- Narrows the air gap under a door leaf that swings both ways over a flat floor.
- The leaf is 522.25 mm wide and its foot hangs 6.4 mm above the floor. Play in the hinges can lower it by up to 0.9 mm.
- At least 1 mm must stay clear of the floor, since the closing springs are weak.
- A slot in the foot holds the seal: 8.2 mm wide between lips 2.5 mm thick, then 16.5 mm wide to 7 mm deep. At both ends it becomes a plain notch, 10 mm wide and 7 mm high, for 76.2 mm.
- Replaced on site without tools.
- Needed: 800 a year.

Rubbing on the floor would hold the leaf back, so the fin stops short of it. It reaches 3.9 mm below the foot and leaves 2.5 mm, or 1.3 mm once the hinges have sunk by 0.9 mm and the seal hangs 0.3 mm lower in its slot.

The seal is one EPDM section, extruded and cut to the leaf's full width. The fin is 1 mm thick and gives way if something on the floor catches it.

The foot has play in the slot. Its neck is 7.8 mm wide and, from rim to barbs, 2.8 mm high, which leaves 0.2 mm at each lip and 0.3 mm in height. Barbs 10.4 mm across catch behind the lips. A hollow between the two barbed legs lets them fold together on the way in. The foot is 6 mm deep, which also fits the 7 mm notches at the ends. A rim 11 mm wide covers the slot's edges.

That play lets the seal be replaced on site without tools. It is 9.9 mm high, too much to snap in from below with 6.4 mm under the hung leaf, and a neck squeezed by the lips would bind when pushed in from the end. Instead, a soaped seal slides in from the edge of the opened leaf and pushes the old one out. The notches, which have no lips, squeeze the barbs by 0.2 mm a side and so hold up the seal's ends, yet let them slide when soaped.

The model, in FreeCAD:

```python
"""Bottom seal. The leaf's foot is at x = 0, the floor lies toward +x and the length runs along z."""

import FreeCAD as App
import Part
from FreeCAD import Vector

OPENING = 1066.8
GAP = 6.4  # at each leaf's head, foot and hinge edge
MEETING = 9.5  # leaves that swing together close up by 5.4, and hinge play and sawn lengths need the rest
LEAF_W = (OPENING - 2 * GAP - MEETING) / 2
SLOT = 8.2
LIP = 2.5
SEAL_NOTCH = (10, 7)  # passes the bottom seal under a stile
PANE = 4
RIM_W, RIM_T = 11, 1
RIM = [(RIM_T, RIM_W / 2), (0, RIM_W / 2)]
SEAL_DEPTH = 6
BARB = 0.6
SQUEEZE = 0.2  # of the barbs in the notches, at each side: holds up the seal's ends
NECK_PLAY = (0.2, 0.3)  # at each lip and in height: the seal slides in from the leaf's edge
FIN = 1
FLOOR_PLAY = 2.5  # over 1.3 stays clear of the floor when the hinges' play and the neck's are taken up


def foot(grip):
    """Half of a seal's rim and barbed foot."""
    neck, catch = SLOT / 2 - NECK_PLAY[0], -LIP - NECK_PLAY[1]
    return [*RIM, (0, neck), (catch, neck), (catch, SEAL_NOTCH[0] / 2 + grip), (-SEAL_DEPTH, SLOT / 2 - BARB)]


length, reach = LEAF_W, GAP - FLOOR_PLAY
tip = reach - FIN / 2
half = [(tip, FIN / 2), (RIM_T, FIN / 2), *foot(SQUEEZE), (-SEAL_DEPTH, PANE / 2), (-RIM_T, PANE / 2)]
outline = half + [(x, -y) for x, y in reversed(half)]

points = [Vector(x, y, -length / 2) for x, y in outline]
fin_end = Part.Arc(points[-1], Vector(reach, 0, -length / 2), points[0]).toShape()
profile = Part.Wire(Part.makePolygon(points).Edges + [fin_end])
seal = Part.Face(profile).extrude(Vector(0, 0, length))

result = seal
Part.show(result)
```
